Power modules 69 mm wide slide into a shelf at 71.7 mm pitch, and this part is the wall between two of them. Measure from the shelf's front and from the underside of its 1 mm floor. The floor has slots 12.3 x 1.3 at 31, 196, 361 and 526 back; the lid's underside is 42.7 up, and the two are to be joined for good. A module's spring latch needs 7 mm square openings centred 16 up, at 2 to 9 and 16 to 23 back. A 2 mm connector plate, 546 to 548 back, is lowered in from above after the shelf is welded; its lower edge is at 24, with notches 3 mm deep that straddle this wall. It brings its connectors down with it: they are 60 wide, midway between the walls, and their bodies reach forward to 532.5. Modules rest on the floor, so the wall only guides them and holds the plate upright. Eight go into each of 500 shelves, 4,000 a year.

The pitch leaves 2.7 mm for wall and play. A 1 mm galvanised sheet gives each module 1.7 mm in all, and it is laser cut with a single bend.

It is 553 long. Four tabs, 12 mm long and as deep as the floor is thick, enter the slots and are welded from below. On top a 10 mm flange turns aside, flat under the lid, for spot welds. It ends 531 back, 1.5 short of the connectors, because it would block them on their way down with the plate.

For that plate there is a slot 2.2 wide, open at the top and ending 27 up. The plate's own notches reach the same height, so the two interlock, and the plate can neither lean nor slide sideways. The front latch opening is cut through to the front edge, the second is a closed square. Nothing else is needed, as the wall carries no weight of the modules.

CAD program (CadQuery, mm):

```python
"""Divider. y runs back from the middle of its length, 278.5 behind the shelf's front; z runs up from the underside of the floor."""

import cadquery as cq

THIN = 1
SHEET = 2
SHELF_H = 43.7
BAY_DEEP = 546
DIVIDER_SPAN, DIVIDER_FLANGE, DIVIDER_TAB, DIVIDER_TAB_PITCH, CATCH_Z, CATCH = (2, 555), (10, 531), 12, 165, 16, 7
CONNECTOR_Z = 24
BACKPLANE_NOTCH = 3


def block(x, y, z):
    """A box between two values on each axis."""
    size = [abs(b - a) for a, b in (x, y, z)]
    return cq.Workplane("XY", origin=tuple(sum(span) / 2 for span in (x, y, z))).box(*size)


DIVIDER_Y = sum(DIVIDER_SPAN) / 2

top, y, (flange, end) = SHELF_H - THIN, DIVIDER_SPAN[1] - DIVIDER_Y, DIVIDER_FLANGE

divider = (
    cq.Workplane("XZ")
    .moveTo(THIN / 2, THIN)
    .lineTo(THIN / 2, top - 2 * THIN)
    .tangentArcPoint((-1.5 * THIN, top), relative=False)
    .lineTo(THIN / 2 - flange, top)
    .lineTo(THIN / 2 - flange, top - THIN)
    .lineTo(-1.5 * THIN, top - THIN)
    .tangentArcPoint((-THIN / 2, top - 2 * THIN), relative=False)
    .lineTo(-THIN / 2, THIN)
    .close()
    .extrude(y, both=True)
)

divider_tabs = (
    cq.Workplane("XY")
    .rarray(1, DIVIDER_TAB_PITCH, 1, 4)
    .box(THIN, DIVIDER_TAB, THIN, centered=(True, True, False))
)
divider = divider.union(divider_tabs)

# for a module's latch
catches = (
    cq.Workplane("YZ", origin=(-THIN, 0, 0))
    .pushPoints([(CATCH / 2 - y, CATCH_Z), (2.5 * CATCH - y, CATCH_Z)])
    .rect(CATCH, CATCH)
    .extrude(2 * THIN)
)
divider = divider.cut(catches)

# the backplane drops into a notch
divider = divider.cut(block((-flange, THIN), (end - DIVIDER_Y, y), (top - 2 * THIN, top)))
divider = divider.cut(
    block(
        (-THIN, THIN),
        (BAY_DEEP - 0.1 - DIVIDER_Y, BAY_DEEP + SHEET + 0.1 - DIVIDER_Y),
        (CONNECTOR_Z + BACKPLANE_NOTCH, top),
    )
)

result = divider
```
